- Spacer and anchor for one bolt that ties an upright to the back of a lifter's beam.
- Datum: the beam's flat back face. The beam's wall is 4 mm thick, with vacuum behind it, and must not be pierced.
- The upright's flange bears on the pad in a plane 20 mm from that face.
- An M16 x 30 bolt comes through a 3 mm washer and the 8 mm flange.
- Worst load at the flange: 4.6 kN down and 2 kN of pull.
- Indoors, painted together with the beam.
- Yearly need: 300.

The bolt must find its thread outside the vacuum, so the pad carries the whole thread and the beam's wall stays closed behind it. Washer and flange use 11 mm of the bolt, and 19 mm enter the pad. At 20 mm long the pad gives full engagement and keeps the bolt's tip 1 mm off the beam.

The pad is turned from S235 bar, which welds easily, and tapped M16 right through. The diameter of 45 mm is for the weld. The 4.6 kN acts 20 mm out, a moment of 92 N m. Round a 45 mm circle with a 3 mm throat that is about 19 MPa, and the 2 kN of pull adds 5. The 4.6 kN also shears the same throat at about 11 MPa, so the weld bears about 30 MPa in all (√(24² + 3 × 11²)), far below the steel's yield of 235. It also gives the flange a broad seat. The outer rim has a 1 mm chamfer. The thread is masked when the beam is coated.

CAD program (CadQuery, mm):

```python
"""Beam pad."""

import cadquery as cq

BEAM_SIDE = 70 / 2
TIE_Y = 55
BOLT_PAD_D = 45

d = BOLT_PAD_D
length = TIE_Y - BEAM_SIDE
bore = 16

result = (
    cq.Workplane("XY")
    .circle(d / 2)
    .extrude(length)
    .faces(">Z")
    .edges()
    .chamfer(1)
    .faces(">Z")
    .workplane()
    .hole(bore)
)
```
